A robot's forearm is a cast shell, open at the rear, that rolls about its long axis. The opening needs closing, and a rubber lip seal on the fixed arm behind must run on the closure. The datum is the roll axis, at the shell's rear face.

- Shell's rim: half round with a 68 mm radius about the axis on one side, and drawn out to 133 mm on the other; 136 mm high.
- The shell has M4 threads at (52, ±59) and (122, ±56).
- Lip seal: runs between 116 and 129 mm across, on a plane 3 mm behind the rim, at up to 360°/s.
- A fixed drum, 107 mm across, reaches through into the shell.
- The fixed arm comes within 5 mm of the rim, so nothing may stand out behind the seal's plane.
- Dust, spatter and damp; the lip's track must not rust or flake.
- 400 a year.

Plane, smooth and rustproof: the seal's track decides this part. Stainless 304 sheet gives all three without a coating that the lip could wear through. It is laser-cut and tumbled, and stays bright.

The sheet is 3 mm thick, which puts its rear face just where the lip runs. The outline follows the shell's rim.

The hole is 114 mm across. It clears the fixed drum by 3.5 mm all round, and the metal begins 1 mm inside the lip's track. On the round side, the track has 11 mm of plate under it.

Four countersunk M4 screws lie flush, so they can't touch the fixed arm 2 mm behind. The nearest stands 79 mm from the axis, well outside the lip at 64.5 mm.

The round side reaches 120 mm beyond the nearest screws. Laid bare on the rim, the sheet would have nothing to hold it down there, and dust and damp could creep in. A screw doesn't fit on that side: only 3.5 mm lie between the lip and the sheet's edge, and a countersink is 9 mm across. So the rim gets an unbroken 2 mm bead of silicone flange sealant, led round the screw holes too, which both seals the joint and holds the round side down. Rim and sheet are degreased first, the sheet is pressed flat on the bead until it sets, and what squeezes out is wiped off before it can reach the lip's track. Whoever opens the shell later has to cut the bead and lay a new one.

The model, in CadQuery:

```python
"""Forearm rear cover."""

import math
import cadquery as cq

STOCK = 2.5
CLEARANCE = {3: 3.4, 4: 4.5, 5: 5.5, 6: 6.6, 8: 9, 10: 11}
PLATE = 3
SHELL_REAR = 279
STEP_FACE = 412
BEAM_END = 686
SHELL_ROWS = [(SHELL_REAR - STOCK, 68, 132), (STEP_FACE + 8, 62, 132), (BEAM_END - 6, 54, 131)]  # x, half height, outer side
REAR_SCREWS, REAR_MOUTH = [(122, -56), (122, 56), (52, -59), (52, 59)], 114


def shell_section(half, outer):
    """The outline: round at the rear, with rounded corners and a slight ridge on the outer side."""
    corner, ridge = 16, outer + 1.2
    u, v = outer - corner, half - corner
    way = math.atan2(v, ridge - u) + math.asin(corner / math.hypot(ridge - u, v))

    def touch(angle):
        return u + corner * math.sin(angle), v + corner * math.cos(angle)

    (mid_x, mid_y), (end_x, end_y) = touch(way / 2), touch(way)
    return (
        cq.Workplane("XY")
        .moveTo(0, -half)
        .lineTo(u, -half)
        .threePointArc((mid_x, -mid_y), (end_x, -end_y))
        .lineTo(ridge, 0)
        .lineTo(end_x, end_y)
        .threePointArc((mid_x, mid_y), (u, half))
        .lineTo(0, half)
        .threePointArc((-half, 0), (0, -half))
        .close()
    )


# The face at z = 0 is bedded on the shell's rim in silicone flange sealant, which also holds the round side down
cover = (
    shell_section(*SHELL_ROWS[0][1:])
    .extrude(PLATE)
    .faces(">Z")
    .workplane(origin=(0, 0, PLATE))
    .hole(REAR_MOUTH)
)

# ISO 10642 screws, heads flush with the outer face
cover = (
    cover.faces(">Z")
    .workplane(origin=(0, 0, PLATE))
    .pushPoints(REAR_SCREWS)
    .cskHole(CLEARANCE[4], 2 * (1.12 * 4 + 0.1), 90)
)

result = cover
```
